- Main deck of a quadcopter: closes the arm clamp from above and carries the electronics.
- Datum: centre of the control boards; x across, y toward the tail.
- Arms beneath run outward at 35.5° to x from (±15.25, ±32.5), 23 mm wide near there and 18 mm wide from 31 mm out. The roots of each pair meet at x = 0.
- M3 screws from below end at this plate at (±35.2, ±46.7) and (0, ±32.5); no loose nuts.
- M3 standoffs on top at (±15.25, ±32.5) and (±15.25, ±94).
- Control boards: 30.5 and 20 mm squares, M3. Transmitter, centred on y = 66: 30.5 mm, M3, and 20 mm, M2.
- Two upright 2 mm camera plates at x = ±10.7, with tabs 5 mm long and 2 mm deep at y = −83.7 and −62. This plate sets them fore and aft.
- Antenna holder: M2 screws at (±9.25, 104).
- Hard landing: 2 kN along the plate across x = 0, at one pair of arms.
- Rain. First piece for ground fits, the rest fly. 1,000 yearly.

One 3 mm sheet, routed with the board side up, holds every interface in a single setting. Flying plates are carbon/epoxy; the ground piece is phenolic laminate.

Lobes cover the arms to 31 mm from the hub standoffs, narrowing with them to 18 mm there. The six screws that end here get knurled press nuts in 4.25 mm holes, flanges on top, so that tightening pulls them down onto the plate. Windows lighten the deck but leave an 18 mm bridge at each pair of arms. Less the nut hole, it carries 2,000/(13.75 × 3) = 48 MPa.

The camera slots are 5.25 × 2.3 mm with square ends, which leave the tabs 0.25 mm of play fore and aft. Round 1.2 mm reliefs clear the corners that a cutter cannot square. The 2 mm tabs stop inside the sheet. At the tail the plate forks into two rounded prongs that carry the antenna holder's screws.

The model, in build123d:

```python
"""Middle plate."""

from math import cos, radians, sin, tan
from build123d import *

MIDDLE_T = 3
CAMERA_T = 2
M3_CLEAR = 3.2
M2_CLEAR = 2.2
PRESS_SHANK_D = 4.25  # its hole; the knurl is 4.7 over the teeth and cuts its own splines there
POST_X, HUB_Y, END_Y = 15.25, 32.5, 94
ARM_ANGLE = 35.5
OUTER_SCREW_AT = 24.5
STACK_LARGE, STACK_SMALL, VTX_Y = 30.5, 20, 66
BAY_HALF, WAIST_HALF, WAIST_Y = 19.75, 21.5, 18.5
LOBE_AT, LOBE_W, LOBE_R, LOBE_ROOT_Y, LOBE_ROOT_R = 31, 18, 3, 53, 8
NOSE_Y, CORNER_R = 89, 2
FORK_Y, FORK_HALF, FORK_START_Y, FORK_ANGLE, FORK_R = 98.5, 6, 95.5, 28, 4.5
CENTRE_WINDOW = 14
TRAPEZE_FROM, TRAPEZE_TO, TRAPEZE_NARROW, TRAPEZE_WIDE, TRAPEZE_R = 13, 22.5, 14, 28, 1.5
HEXAGON_Y, HEXAGON_L, HEXAGON_W = 46.5, 12, 27
BAY_WINDOW_W, VTX_WINDOW_L = 16, 18
NOSE_WINDOW_Y, NOSE_WINDOW_L, TONGUE_W, TONGUE_GAP = -70.5, 25, 5, 5.5
CAMERA_GAP = 19.4
TAB_YS = (-83.7, -62)
SLOT_W = 2.3  # takes sheet that is 0.15 over its thickness
DECK_SLOT_L, DECK_RELIEF_D, DECK_RELIEF_IN = 5.25, 1.2, 0.4  # square ends that set the plate fore and aft
HOLDER_Y, HOLDER_X = 104, 9.25
ARM_COS, ARM_SIN = cos(radians(ARM_ANGLE)), sin(radians(ARM_ANGLE))


def along_arm(length, side=0):
    """A point of the arm toward +x and +y, in the plan of the frame."""
    return POST_X + length * ARM_COS - side * ARM_SIN, HUB_Y + length * ARM_SIN + side * ARM_COS


def four(x, y):
    return [(x, y), (-x, y), (-x, -y), (x, -y)]


HUB_POSTS = four(POST_X, HUB_Y)
END_POSTS = four(POST_X, END_Y)
PRESS_NUTS = four(*along_arm(OUTER_SCREW_AT)) + [(0, HUB_Y), (0, -HUB_Y)]
HOLDER_SCREWS = [(HOLDER_X, HOLDER_Y), (-HOLDER_X, HOLDER_Y)]
CAMERA_X = (CAMERA_GAP + CAMERA_T) / 2
TAB_SLOTS = [(x, y) for x in (CAMERA_X, -CAMERA_X) for y in TAB_YS]

ear_r = BAY_HALF - POST_X
lobe = [(WAIST_HALF, WAIST_Y), along_arm(LOBE_AT, -LOBE_W / 2), along_arm(LOBE_AT, LOBE_W / 2), (BAY_HALF, LOBE_ROOT_Y)]
lobe_radii = [LOBE_R, LOBE_R, LOBE_R, LOBE_ROOT_R]
fork_tip = (FORK_HALF, FORK_START_Y + (BAY_HALF - FORK_HALF) / tan(radians(FORK_ANGLE)))
with BuildPart() as plate:
    with BuildSketch():
        with BuildLine():
            FilletPolyline((0, -NOSE_Y), (POST_X - ear_r, -NOSE_Y), (POST_X - ear_r, -END_Y), radius=CORNER_R)
            ThreePointArc((POST_X - ear_r, -END_Y), (POST_X, -END_Y - ear_r), (BAY_HALF, -END_Y))
            FilletPolyline((BAY_HALF, -END_Y), *[(x, -y) for x, y in reversed(lobe)], *lobe, (BAY_HALF, FORK_START_Y), fork_tip, (FORK_HALF, FORK_Y), (0, FORK_Y),
                           radius=[*reversed(lobe_radii), *lobe_radii, LOBE_ROOT_R, FORK_R, CORNER_R])
            mirror(about=Plane.YZ)
        make_face()
    extrude(amount=MIDDLE_T)

    # Windows fore and aft of each pair of roots
    with BuildSketch() as hub_windows:
        Polygon((TRAPEZE_NARROW / 2, TRAPEZE_FROM), (TRAPEZE_WIDE / 2, TRAPEZE_TO), (-TRAPEZE_WIDE / 2, TRAPEZE_TO), (-TRAPEZE_NARROW / 2, TRAPEZE_FROM), align=None)
        flat, side = (HEXAGON_W - HEXAGON_L) / 2, HEXAGON_L / 2
        with Locations((0, HEXAGON_Y)):
            Polygon((flat, -side), (HEXAGON_W / 2, 0), (flat, side), (-flat, side), (-HEXAGON_W / 2, 0), (-flat, -side), align=None)
        fillet(hub_windows.vertices(), TRAPEZE_R)
        mirror(about=Plane.XZ)
    extrude(amount=MIDDLE_T, mode=Mode.SUBTRACT)

    # Windows under the stack, the video transmitter and the camera
    with BuildSketch() as bay_windows:
        Rectangle(CENTRE_WINDOW, CENTRE_WINDOW)
        with Locations((0, VTX_Y)):
            Rectangle(BAY_WINDOW_W, VTX_WINDOW_L)
        with Locations((0, NOSE_WINDOW_Y)):
            Rectangle(TONGUE_GAP, NOSE_WINDOW_L)
            with GridLocations(0, (NOSE_WINDOW_L + TONGUE_W) / 2, 1, 2):
                Rectangle(BAY_WINDOW_W, (NOSE_WINDOW_L - TONGUE_W) / 2)
        fillet(bay_windows.vertices(), CORNER_R)
        with Locations(*TAB_SLOTS):
            Rectangle(SLOT_W, DECK_SLOT_L)
            with GridLocations(SLOT_W - 2 * DECK_RELIEF_IN, DECK_SLOT_L - 2 * DECK_RELIEF_IN, 2, 2):
                Circle(DECK_RELIEF_D / 2)
    extrude(amount=MIDDLE_T, mode=Mode.SUBTRACT)

    with Locations(*PRESS_NUTS):
        Hole(PRESS_SHANK_D / 2)
    with Locations(*HUB_POSTS, *END_POSTS, *four(STACK_LARGE / 2, STACK_LARGE / 2), *four(STACK_SMALL / 2, STACK_SMALL / 2)):
        Hole(M3_CLEAR / 2)
    with Locations((0, VTX_Y)):
        with GridLocations(STACK_LARGE, STACK_LARGE, 2, 2):
            Hole(M3_CLEAR / 2)
        with GridLocations(STACK_SMALL, STACK_SMALL, 2, 2):
            Hole(M2_CLEAR / 2)
    with Locations(*HOLDER_SCREWS):
        Hole(M2_CLEAR / 2)

result = plate.part
```
